This plate carries a pallet truck's steered drive unit and slides up and down with it. Datum: steering axis and the plate's underside; x forward, y left.

- Below: slewing ring, 256 outside, six M8 on a 236 circle, the first on x.
- Through the middle, from below and set straight: a motor, 172 across, whose rear box reaches 104.
- Guide sleeves, 50 outside, at y ±245. Beside each, M10 jack screws at x ±42 take a spring's push, up to 6.6 kN a side.
- Steering servo at y 162: 62 pilot, four M6 on a 72 square.
- M12 tooth sensor at y -135.
- An upright sleeve, 13.9 across, turns with the unit at radius 98 and reaches 17 above the underside. Stop it at 95 degrees each way from x.
- Frame stops meet the top face at x 89 to 104, y ±66 to ±90.
- Frame webs at y ±281.
- The drive wheel, steered up to 90 degrees either way, pushes along the floor with up to 4 kN, 396 below the underside. The guide sleeves take this push, half each.

150 a year, indoors.

Everything here bolts to or passes through one level, so a flat plate will do: 20 mm S690QL, laser-cut. The servo's seat needs the mill, because it sets the gear's centre distance.

A disc of 138 mm radius covers the slewing ring and reaches under the frame's stops. A strip 112 mm wide runs out to y ±278 for the sleeves and jack screws. The 218 mm middle hole lets the motor through.

The weakest place is beside the servo's 62 mm hole, where about 53 mm of width is left. With 6.6 kN at y 245, bending there is about 170 MPa.

The wheel's push, when it is steered across, decides the steel. Each sleeve then takes 2 kN at a lever of 406 mm, or 812 N m, which adds about 230 MPa beside that hole. That makes 400 MPa, and S355 of this thickness yields at 345. S690QL yields at 690 MPa, 1.7 times what the plate sees, in the same 20 mm.

Two lugs reach into the middle hole to radius 88. The turning sleeve meets them at 95 degrees, so nothing has to be added to the plate for the stop. The sleeves' holes are 50.4 mm for welding. The M10 threads beside them are tapped afterwards, clear of the heat. S690QL can crack beside a cold weld, so the plate is warmed to about 100 °C first and welded with low-hydrogen wire.

The model, in FreeCAD:

```python
"""Carrier plate."""

import math
import FreeCAD as App
import Part
from FreeCAD import Vector

sin = lambda degrees: math.sin(math.radians(degrees))
cos = lambda degrees: math.cos(math.radians(degrees))
polar = lambda r, angle, centre=(0, 0): (centre[0] + r * cos(angle), centre[1] + r * sin(angle))
circle_of = lambda r, count, start=0, centre=(0, 0): [polar(r, start + 360 * k / count, centre) for k in range(count)]
corners_of = lambda a, b, centre=(0, 0): [(centre[0] + i * a, centre[1] + j * b) for i in (1, -1) for j in (1, -1)]
SIDES = (1, -1)  # left, right
CLEAR = {3: 3.4, 4: 4.5, 5: 5.5, 6: 6.6, 8: 9, 10: 11, 12: 13.5}
RING_M, RING_TEETH, STEER_TEETH = 3, 90, 18
STEER_Y = RING_M * (RING_TEETH + STEER_TEETH) / 2
CARRIER_T = 20  # of S690QL: S355 would yield beside the servo with the wheel steered across
SLEW_SCREWS = circle_of(118, 6)
SERVO_SCREWS = corners_of(36, 36)
STEER_STOP = 95
SERVO_PILOT = 62.05
TOOTH_SENSOR = (0, -RING_M * RING_TEETH / 2)
POST_Y = 245
SLEEVE = (50, 32)
JACK_X = 42


def round_corner(shape, x, y, r):
    """The shape with its upright edge at (x, y) rounded."""
    edges = [e for e in shape.Edges if (e.CenterOfMass - Vector(x, y, CARRIER_T / 2)).Length < 1e-4]
    return shape.makeFillet(r, edges)


def holes(d, points):
    return [Part.makeCylinder(d / 2, CARRIER_T + 2, Vector(x, y, -1)) for x, y in points]


JACKS = [(k * JACK_X, s * POST_Y) for s in SIDES for k in SIDES]

half_x, half_y = JACK_X + 14, POST_Y + 33
arms = Part.makeBox(2 * half_x, 2 * half_y, CARRIER_T, Vector(-half_x, -half_y, 0))
for x, y in corners_of(half_x, half_y):
    arms = round_corner(arms, x, y, 20)
plate = Part.makeCylinder(138, CARRIER_T).fuse(arms).cut(holes(218, [(0, 0)]))

lugs = []
for s in SIDES:  # lugs that stop the turning sleeve at 95 degrees each way
    lug = Part.makeBox(112 - 88, 27 - 7, CARRIER_T, Vector(88, min(s * 7, s * 27), 0))
    lug = round_corner(lug, 88, s * 7, 2)
    lug = round_corner(lug, 88, s * 27, 6)
    lugs.append(lug.rotated(Vector(0, 0, 0), Vector(0, 0, 1), s * STEER_STOP))
plate = plate.multiFuse(lugs).removeSplitter()

plate = plate.cut(
    holes(SERVO_PILOT, [(0, STEER_Y)])
    + holes(SLEEVE[0] + 0.4, [(0, s * POST_Y) for s in SIDES])
    + holes(10, JACKS)
    + holes(12, [TOOTH_SENSOR])
    + holes(CLEAR[8], SLEW_SCREWS)
    + holes(6, [(x, y + STEER_Y) for x, y in SERVO_SCREWS])
)

result = plate.removeSplitter()
Part.show(result)
```
